Latches hang 14.5 mm below the underside of a table top, near its long edges, and should not be seen by someone standing beside it. A strip glued under each edge hides them. Measured inwards from the table's edge, the top's 30° bevel meets the underside at 17.3 mm, and the latches begin at 56 mm. The strip runs from the top's joint to an end piece 580 mm away. The underside can be grooved up to 3 mm deep to locate it. Knees brush against it, and it is painted white with the top. There are four to a table, so 6,000 a year.

To hide 14.5 mm of latch the strip hangs 15 mm below the top. Its outer face carries on the 30° bevel from 17.3 mm to 43.3 mm inside the edge, so the two read as one surface and knees meet a slope.

The inner face is upright at 55 mm, 1 mm clear of the latches. That leaves a flat 11.7 mm wide at the bottom, so there is no sharp edge to chip. Above, the strip is 37.7 mm wide and enters a groove 3 mm deep, which sets its line while the glue cures.

The section is constant over the 580 mm length, which suits 6,000 a year: MDF is machined to one profile and cut to length. The strip goes on bare and is sprayed with the top.

CAD program (CadQuery, mm):

```python
"""Side strip."""

from math import radians, tan
import cadquery as cq

BEVEL_H, BEVEL_ANGLE, STRIP_DROP = 10, 30, 15  # the bevel runs on across strips glued under the edge
STRIP_INSET = 55
SIDE_STRIP_L = 580
GROOVE_H = 3


def bevel_inset(z):
    return (BEVEL_H - z) / tan(radians(BEVEL_ANGLE))


STRIP_SECTION = [
    (bevel_inset(0), 0),
    (bevel_inset(-STRIP_DROP), -STRIP_DROP),
    (STRIP_INSET, -STRIP_DROP),
    (STRIP_INSET, GROOVE_H),
    (bevel_inset(0), GROOVE_H),
]
length = SIDE_STRIP_L

result = cq.Workplane("YZ").polyline(STRIP_SECTION).close().extrude(length / 2, both=True)
```
